This part holds the +y half of a 60 mm fan on a heat sink and keeps its air from escaping sideways. Datum: centre of the base's underside, x along the airflow, z up, mm.

- Fan outlet face at x = -16, centred on y = 0, z = 33.7, its side at y = 30. Fixing holes of 4.3 at y = 25, z = 8.7 and 58.7; a radius of 28.5 round the fan's axis must stay open.
- Base top at z = 3.5, edge at y = 46, M3 thread at (-21, 39.5).
- Fins up to z = 63.7: the main block starts at x = -10.5 and ends at y = 26.25; side fins start at x = 5.5 and end at y = 43.75.
- A label covers the top out to y = 24.25.
- A pipe tip stands beyond x = 9.5 at y = 45.
- A 6 mm driver must reach a nut at (0, 38.5) from above.
- Top limit z = 67.9.

A hand may lift the whole 0.6 kg module by it. 50,000 a year.

One folded sheet can do both jobs. The front wall is riveted to the fan and scooped back round the throat. The side wall and roof duct the air into the side fins and stop at x = 9.5, short of the pipe tip. The front wall ends in a single foot beside the fan, with a 3.8 hole for the screw.

Only the foot should seat, so the walls clear the base by 0.2 mm and the roof clears the fins by 0.2 mm. The roof begins at y = 24.5, next to the label. A window 12 mm wide opens it above the nut.

The sheet is 1 mm 5052-H32 aluminium, which bends at a radius of 1 mm. Lifting 6 N at the rear end, 30.5 mm from the screw, bends the foot at its hole to about 118 MPa, against a yield near 190.

A progressive die makes it. A 1.2 mm relief frees the foot's bend, and 0.4 mm separates the front and side walls.

The model, in CadQuery:

```python
"""Far bracket. Roof, side wall and front wall, folded from one sheet; the front wall carries the fan and ends in the foot."""

import math

import cadquery as cq

BASE_T = 3.5
SCREW_X = -21
SCREW_Y = 39.5
FAN = 60
FAN_PITCH = 50
FAN_HOLE = 4.3
FAN_BORE = 57.5
FAN_GAP, ROOF_GAP = 0.2, 0.2  # under the fan and over the fins, so that only the brackets' feet seat
FAN_X, FAN_Z = -16, BASE_T + FAN_GAP + FAN / 2
TOP = FAN_Z + FAN / 2  # of the fan and the fins
SHEET, SHEET_R = 1, 1
TOWER_REAR, TOWER_Y, ROOF_Y, WALL_Y = 9.5, 45.5, 24.5, 21
WINDOW_W, WINDOW_Y, WINDOW_R = 12, 32.5, 1.5
FOOT_FRONT, FOOT_Y, FOOT_HOLE, LIP_FRONT, LIP_H = -25, 31, 3.8, -21.5, 2.5
SLIT, CORNER_GAP, WALL_GAP = 1.2, 0.4, 0.2  # relief beside the foot; play between the two walls, and under them
ROOF = TOP + ROOF_GAP


def rounded(corners):
    """A sketch from corners (x, y) or (x, y, radius)."""
    points = [c[:2] for c in corners]
    sketch = cq.Sketch().polygon(points + points[:1])
    for x, y, *radius in corners:
        if radius:
            sketch = sketch.reset().vertices(cq.selectors.NearestToPointSelector((x, y, 0))).fillet(radius[0])
    return sketch.reset()


BEND = SHEET_R + SHEET
FOLD_X, FOLD_Y, FOLD_Z = FAN_X + BEND, TOWER_Y - BEND, ROOF - SHEET_R
HEEL_X, HEEL_Z = FAN_X - SHEET_R, BASE_T + BEND
WALL_EDGE, WALL_LOW = TOWER_Y - SHEET - CORNER_GAP, BASE_T + WALL_GAP
SIDE_WALL = [(FAN_X, FOLD_Z), (FAN_X, BASE_T + LIP_H, 0.5), (LIP_FRONT, BASE_T + LIP_H, 0.5), (LIP_FRONT, WALL_LOW, 0.5), (TOWER_REAR, WALL_LOW), (TOWER_REAR, FOLD_Z)]
FRONT_WALL = [(WALL_EDGE, FOLD_Z), (WALL_EDGE, HEEL_Z), (FOOT_Y, HEEL_Z), (FOOT_Y, HEEL_Z + SLIT, 0.5), (FOOT_Y - SLIT, HEEL_Z + SLIT, 0.5), (FOOT_Y - SLIT, WALL_LOW, 0.5),
              (WALL_Y, WALL_LOW, 1.5), (WALL_Y, FAN_Z - 20, 1), (FAN_BORE / 2, FAN_Z - 9, 20), (FAN_BORE / 2, FAN_Z + 9, 20),
              (WALL_Y, FAN_Z + 20, 1), (WALL_Y, FOLD_Z, 1)]  # scooped round the fan's throat
FOOT = [(HEEL_X, WALL_EDGE), (FOOT_FRONT, WALL_EDGE, 2), (FOOT_FRONT, FOOT_Y, 2), (HEEL_X, FOOT_Y)]

roof = cq.Workplane("XY", origin=(FOLD_X, ROOF_Y, ROOF)).box(TOWER_REAR - FOLD_X, FOLD_Y - ROOF_Y, SHEET, centered=False)
side_wall = cq.Workplane("XZ", origin=(0, TOWER_Y, 0)).placeSketch(rounded(SIDE_WALL)).extrude(SHEET)
front_wall = (
    cq.Workplane("YZ", origin=(FAN_X, 0, 0))
    .placeSketch(rounded(FRONT_WALL))
    .extrude(SHEET)
    .cut(
        cq.Workplane("YZ", origin=(FAN_X, 0, 0))
        .pushPoints([(FAN_PITCH / 2, FAN_Z - FAN_PITCH / 2), (FAN_PITCH / 2, FAN_Z + FAN_PITCH / 2)])
        .circle(FAN_HOLE / 2)
        .extrude(SHEET)
    )
)
foot = (
    cq.Workplane("XY", origin=(0, 0, BASE_T))
    .placeSketch(rounded(FOOT))
    .extrude(SHEET)
    .cut(cq.Workplane("XY", origin=(SCREW_X, SCREW_Y, BASE_T)).circle(FOOT_HOLE / 2).extrude(SHEET))
)
bracket = roof.union(side_wall).union(front_wall).union(foot)

DIAGONAL = math.sqrt(0.5)
for plane, length in ((cq.Plane((FOLD_X, FOLD_Y, FOLD_Z), (0, 1, 0), (1, 0, 0)), TOWER_REAR - FOLD_X),
                      (cq.Plane((FOLD_X, ROOF_Y, FOLD_Z), (-1, 0, 0), (0, 1, 0)), FOLD_Y - ROOF_Y),
                      (cq.Plane((HEEL_X, FOOT_Y, HEEL_Z), (1, 0, 0), (0, 1, 0)), WALL_EDGE - FOOT_Y)):
    bend = (
        cq.Workplane(plane)
        .moveTo(SHEET_R, 0)
        .lineTo(BEND, 0)
        .threePointArc((BEND * DIAGONAL, BEND * DIAGONAL), (0, BEND))
        .lineTo(0, SHEET_R)
        .threePointArc((SHEET_R * DIAGONAL, SHEET_R * DIAGONAL), (SHEET_R, 0))
        .close()
        .extrude(length)
    )
    bracket = bracket.union(bend)

window = (
    cq.Workplane("XY", origin=(0, TOWER_Y, FOLD_Z))
    .box(WINDOW_W, 2 * (TOWER_Y - WINDOW_Y), BEND, centered=(True, True, False))
    .edges("|Z")
    .fillet(WINDOW_R)
)

result = bracket.cut(window)
```
